A drone's landing leg, a carbon tube of 25 mm outside and 23 mm inside, needs a fitting at its top that swings through 75 degrees between two cheeks 16 mm apart, on a 5 mm shoulder screw in lined bushes of 7 mm outside diameter and 5 mm length. From the pivot, with the leg pointing down, a pair of links 4.4 mm apart grips the fitting with a 4 mm pin 23 mm outward and 26 mm down, and a spring's post with an M3 thread 3.8 mm long belongs 18 mm inward and 33.5 mm down. A 2 g landing brings 30 N m about the pivot and 875 N on the link pin, a landing on the skid's end also twists the tube, and the tube must come out for repair; 200 are needed a year.

One milled aluminium piece joins pivot, tube and link, so the landing load crosses no joint between them.

- **Pivot:** a tongue 15.8 mm thick fits between the cheeks with 0.1 mm each side and holds a bush at either end.
- **Sleeve:** 30 mm outside, it grips 29 mm of the tube. A slit and two M2.5 screws close it, so the tube comes out again. The slit is a plain saw cut.
- **Twist:** an M3 bolt crosses sleeve and tube, because friction alone might slip. It runs parallel to the pivot, where a level landing bends the tube least. A landing on the skid's end does bend it there: the leg's 148 N, 278 mm along a skid parallel to the pivot, bring 41 N m. As the leg leans 20.5 degrees, about 39 N m of this bends the tube, or 89 MPa in its wall before the holes raise it.
- **Link lug:** 4 mm thick, it runs between the links. Its pin bears with 875 / (4 x 4) = 55 MPa, and the lug widens to about 33 mm at the sleeve.
- **Spring:** its post screws into one of the clamp's thick lugs, between the two screws. The hole runs on through the other lug, but the post's 3.8 mm of thread must end within the first lug's 5 mm: across the slit it would keep the clamp from closing.

The model, in build123d:

```python
"""Leg socket."""

import math
from build123d import *

CLEAR = {2: 2.4, 2.5: 2.9, 3: 3.4, 4: 4.5}
RUN = 0.05
LEAD, SLIT, SAW_D = 0.5, 2, 40
BUSH_D = 7
PINCH_SEAT = 4
PINCH_HALF = 6
LEG_D = 25
LEG_START = 17
CHEEK_IN = 8
CHEEK_R = 8
CRANK_T = 4
CRANK_HALF = 4.5
LINK_PIN = 4
SLEEVE_D, SLEEVE_TOP, SLEEVE_END, LUG_AT = 30, -13, -46, (23, -26)
LEG_PINCH_Y = -18
LEG_PINCH_Z = (-26, -41)
SPRING_POST_Z = -33.5
LEG_SAW = (-30, -24)
LEG_BOLT_Z = -36
ADD, CUT, KEEP = Mode.ADD, Mode.SUBTRACT, Mode.INTERSECT
STANDING = (Align.CENTER, Align.CENTER, Align.MIN)
X = Vector(1, 0, 0)
Z = Vector(0, 0, 1)


def outline(points, plane=Plane.XY):
    """A polygon; a third number rounds that corner."""
    if sum(a[0] * b[1] - a[1] * b[0] for a, b in zip(points, [*points[1:], points[0]])) < 0:
        points = points[::-1]
    with BuildSketch(plane) as drawn:
        Polygon(*(p[:2] for p in points), align=None)
        for r in sorted({p[2] for p in points if len(p) > 2}):
            vertices = drawn.vertices()
            fillet([vertices.sort_by_distance((p[0], p[1], 0))[0] for p in points if p[2:] == (r,)], r)
    return drawn.sketch


def eye(d, lug, r, plane=Plane.XY):
    """A round with lugs (x0, x1, y0, y1), blended in with radius r."""
    with BuildSketch(plane) as drawn:
        Circle(d / 2)
        for x0, x1, y0, y1 in lug:
            with Locations(((x0 + x1) / 2, (y0 + y1) / 2)):
                Rectangle(x1 - x0, y1 - y0)
        fillet([v for v in drawn.vertices() if abs(math.hypot(v.X, v.Y) - d / 2) < 1e-4 and any(x0 - 1e-4 < v.X < x1 + 1e-4 and y0 - 1e-4 < v.Y < y1 + 1e-4 for x0, x1, y0, y1 in lug)], r)
    return drawn.sketch


def block(xs, ys, zs, mode=ADD):
    with Locations((sum(xs) / 2, sum(ys) / 2, sum(zs) / 2)):
        Box(abs(xs[1] - xs[0]), abs(ys[1] - ys[0]), abs(zs[1] - zs[0]), mode=mode)


def rod(at, way, d, length, mode=ADD, end_d=None):
    with Locations(Plane(at, z_dir=way)):
        if end_d is None:
            Cylinder(d / 2, length, align=STANDING, mode=mode)
        else:
            Cone(d / 2, end_d / 2, length, align=STANDING, mode=mode)


def bore(at, way, d, depth, lead=0):
    rod(at, way, d, depth, CUT)
    if lead:
        rod(at, way, d + 2 * lead, lead, CUT, d)


half, tongue, (lug_y, lug_z) = SLEEVE_D / 2, CHEEK_IN - 0.1, LUG_AT
inner, tip = LEG_PINCH_Y - 4, lug_y + CRANK_HALF
side = [(-CHEEK_R, CHEEK_R, CHEEK_R - 0.1), (CHEEK_R, CHEEK_R, CHEEK_R - 0.1), (CHEEK_R, SLEEVE_TOP, 3.2), (half + 1, SLEEVE_TOP), (tip, lug_z + 3, 3), (tip, lug_z - 3, 3), (half + 1, SLEEVE_END), (inner, SLEEVE_END),
        (inner, LEG_PINCH_Z[0] + 4, 3), (-half - 1, SLEEVE_TOP), (-CHEEK_R, SLEEVE_TOP, 3.2)]
with BuildPart() as part:
    extrude(eye(SLEEVE_D, [(-PINCH_HALF, PINCH_HALF, inner, 0), (-CRANK_T / 2, CRANK_T / 2, 0, tip)], 4.2, Plane.XY.offset(SLEEVE_END)), SLEEVE_TOP - SLEEVE_END)
    block((-tongue, tongue), (-12, 12), (SLEEVE_TOP, CHEEK_R))
    extrude(outline(side, Plane.YZ), half + 1, both=True, mode=KEEP)
    bore((0, 0, SLEEVE_END), Z, LEG_D + RUN, -SLEEVE_END - LEG_START, LEAD)
    bore((tongue, 0, 0), -X, BUSH_D, 2 * tongue, 0.3)
    bore((0, 0, LEG_BOLT_Z), X, 3.1, half)  # a bolt through the tube sets the skid square and keeps it so
    bore((0, 0, LEG_BOLT_Z), -X, 3, half)
    bore((-half, lug_y, lug_z), X, LINK_PIN + 0.03, SLEEVE_D)
    with BuildSketch(Plane.YZ):  # sawn slit
        SlotCenterPoint((LEG_SAW[0], SLEEVE_END), LEG_SAW, SAW_D)
    extrude(amount=SLIT / 2, both=True, mode=CUT)
    for z in LEG_PINCH_Z:
        bore((0, LEG_PINCH_Y, z), -X, 2.5, half)
        bore((0, LEG_PINCH_Y, z), X, CLEAR[2.5], half)
        bore((PINCH_SEAT, LEG_PINCH_Y, z), X, 5, half)
    bore((-half, LEG_PINCH_Y, SPRING_POST_Z), X, 3, SLEEVE_D)
    bore((-PINCH_HALF, LEG_PINCH_Y, SPRING_POST_Z), -X, 5, half)

result = part.part
```
